Under the deck of a robot's moving saddle, one part has to tow an energy chain and hold two limit switches. Use the deck's underside as z = 0, the trip dogs' face as x = 0 with x pointing away from it, and y along the travel. The deck has holes for M4 screws from above at x = 20, y = −38 and −2. The chain's end bracket, 58 mm wide, bolts up against a face at z = −82 with M4 screws at x = 35 and 63, y = −18. The M8 × 1 switches point at the dogs at z = −68, y = −35 and −5, and need a 1 mm gap that can be set. Chain forces reach 40 N. Make 200 a year, for oily air.

Three faces are wanted: one under the deck, one above the chain and one upright behind the dogs. A single C-shaped strip gives all three with two bends, so I laser cut and fold it from 3 mm DC01, 64 mm wide, and zinc plate it.

The upright stands 5 mm behind the dogs' face. The switches screw straight into it, and with three turns of thread and a lock nut the gap is set by turning. The top flange takes two pressed-in nuts, because nobody can hold a loose nut under the deck.

The chain's weight bends the lower leg where it meets the upright. With 40 N acting 41 mm out, the stress is 40 × 41 × 6 / (64 × 3²) ≈ 17 MPa. The switch holes stay 4 mm clear of the lower bend and are tapped after folding, so their threads come out true.

The model, in FreeCAD:

```python
"""Chain bracket. Hangs from the deck: it draws the cross chain and holds the two cross switches.
Here the deck's underside lies at z = 113 and the dogs' face at x = -113, and x points toward the dogs, against the brief's x; y is the brief's."""

import FreeCAD as App
import Part
from FreeCAD import Vector

XP = Vector(1, 0, 0)
ZP = Vector(0, 0, 1)
ZN = Vector(0, 0, -1)
BOTH = (-1, 1)
CLEAR = {3: 3.4, 4: 4.5, 5: 5.5, 6: 6.6, 8: 9, 16: 17.5}
CLINCH = (5.4, 0.9, 7.9, 2)  # M4 self-clinching nut: shank and its length, body and its height
BLOCK = {20: dict(h=30, gap=4.6, w=44, length=77.5, steel=50.5, along=36, across=32, deep=6), 15: dict(h=28, gap=4.3, w=34, length=61.4, steel=39.4, along=26, across=26, deep=5)}
CHAIN_W = 54
CHAIN_H = 28
CHAIN_R = 55
CHAIN_LINK = 36
CHAIN_SCREW = 14
SHOE_T = 4
SHOE_GAP = 2
TRAY_T = 2
Y_TRAY_X = -132
Y_TRAY_Z = -115
HANGER_T = 3
Y_CHAIN_Z = Y_TRAY_Z + TRAY_T + CHAIN_H / 2 + CHAIN_R
HOOD_Z = (113, 305)
LINK_BRACKET_X, LINK_BRACKET_Y, LINK_BRACKET_SCREWS = -118, (-52, 12), [(-133, -38), (-133, -2)]
Y_SWITCHES = (-35, -5)
Y_SWITCH_Z = 45
Y_CHAIN_X = Y_TRAY_X - BLOCK[20]["h"]


def bend_edges(shape, x):
    """The edges along y, over the full width of the bracket, at that x."""
    middle = sum(LINK_BRACKET_Y) / 2
    return [e for e in shape.Edges if abs(e.CenterOfMass.y - middle) < 1e-3 and abs(e.CenterOfMass.x - x) < 1e-3]


def drill(shape, points, way, d, depth):
    """Drills holes that go in from faces looking toward way."""
    for p in points:
        shape = shape.cut(Part.makeCylinder(d / 2, depth, p, way * -1))
    return shape


SHOE_Z = Y_CHAIN_Z + CHAIN_R + CHAIN_H / 2 + SHOE_GAP + SHOE_T

x, t = LINK_BRACKET_X, HANGER_T
y0, y1 = LINK_BRACKET_Y
foot, lip = Y_CHAIN_X - CHAIN_W / 2, x - 23
section = [
    (foot, SHOE_Z),
    (x, SHOE_Z),
    (x, HOOD_Z[0]),
    (lip, HOOD_Z[0]),
    (lip, HOOD_Z[0] - t),
    (x - t, HOOD_Z[0] - t),
    (x - t, SHOE_Z + t),
    (foot, SHOE_Z + t),
    (foot, SHOE_Z),
]
profile = Part.Face(Part.makePolygon([Vector(u, y0, v) for u, v in section]))
bracket = profile.extrude(Vector(0, y1 - y0, 0))

# The sheet is bent at radius t
bracket = bracket.makeFillet(2 * t, bend_edges(bracket, x))
bracket = bracket.makeFillet(t, bend_edges(bracket, x - t))

bracket = drill(bracket, [Vector(u, v, HOOD_Z[0]) for u, v in LINK_BRACKET_SCREWS], ZP, CLINCH[0], t)
bracket = drill(bracket, [Vector(Y_CHAIN_X + s * CHAIN_SCREW, -CHAIN_LINK / 2, SHOE_Z) for s in BOTH], ZN, CLEAR[4], t)
bracket = drill(bracket, [Vector(x, y, Y_SWITCH_Z) for y in Y_SWITCHES], XP, 8, t)

result = bracket
Part.show(result)
```
